A laboratory instrument has a small flap door that turns on a fixed 3 mm steel rod. One support is needed at each end of the rod; both ends use the same part. The rod is glued into one of the two.

Measured from the rod's axis:
- The flat front face of an 8 mm frame plate lies 6 mm behind it.
- The plate has countersunk holes for M3 screws, put in from behind, 9.5 and 25.5 mm above the axis and 5.3 mm beyond the door's end.
- The door's top edge is 36.5 mm above it.
- Room: 11 mm along the rod from the door's end, 3.5 mm below the axis and 37 mm above it.

The door must turn freely. If it jams, a stalled drive pulls the rod forward with up to 75 N at one support. The part is in view and is wiped with 70% ethanol. 1,200 are needed a year.

The support is a short post that carries the rod near its foot and takes both screws above it. Square aluminium bar of 10 mm already has the right section, so the part is sawn to 39.6 mm, drilled, tapped and powder-coated. All three holes are plugged for the coating, which would clog the threads and narrow the rod's hole. Ten millimetres leaves 1 mm of the room along the rod for clearance, 0.3 mm of it at the door.

The rod's hole is 3.2 mm, 6 mm from the seat and 3.1 mm from the lower end. That leaves 2.4 mm of metal in front of it and 1.5 mm below. The top ends level with the door.

Both M3 threads go right through, so there are no blind holes to tap. A 14 mm screw through the 8 mm plate engages 6 mm. If the block tips about its top edge, 75 N at the rod loads the lower screw with 75 x 36.5 / 27 = 101 N, which is little for an M3. The block is symmetrical across its width and fits either end.

The model, in FreeCAD:

```python
"""Hinge block.

Its seat on the frame plate is at x = 0 and its front at x = -10; y = 0 is the middle of its width.
Heights count from the bench: the rod's axis is at z = 96.5.
"""

import FreeCAD as App
import Part
from FreeCAD import Vector

GROOVE_LOW = 93
FRAME_X = -22
HINGE_X = -28
HINGE_Z = 96.5
DOOR_TOP = 133

bar = Part.makeBox(10, 10, DOOR_TOP - GROOVE_LOW - 0.4, Vector(-10, -5, GROOVE_LOW + 0.4))
pin_hole = Part.makeCylinder(3.2 / 2, 10, Vector(HINGE_X - FRAME_X, -5, HINGE_Z), Vector(0, 1, 0))
screw_holes = [Part.makeCylinder(3 / 2, 10, Vector(-10, 0, z), Vector(1, 0, 0)) for z in (106, 122)]
bar = bar.cut([pin_hole, *screw_holes])

result = bar
Part.show(result)
```
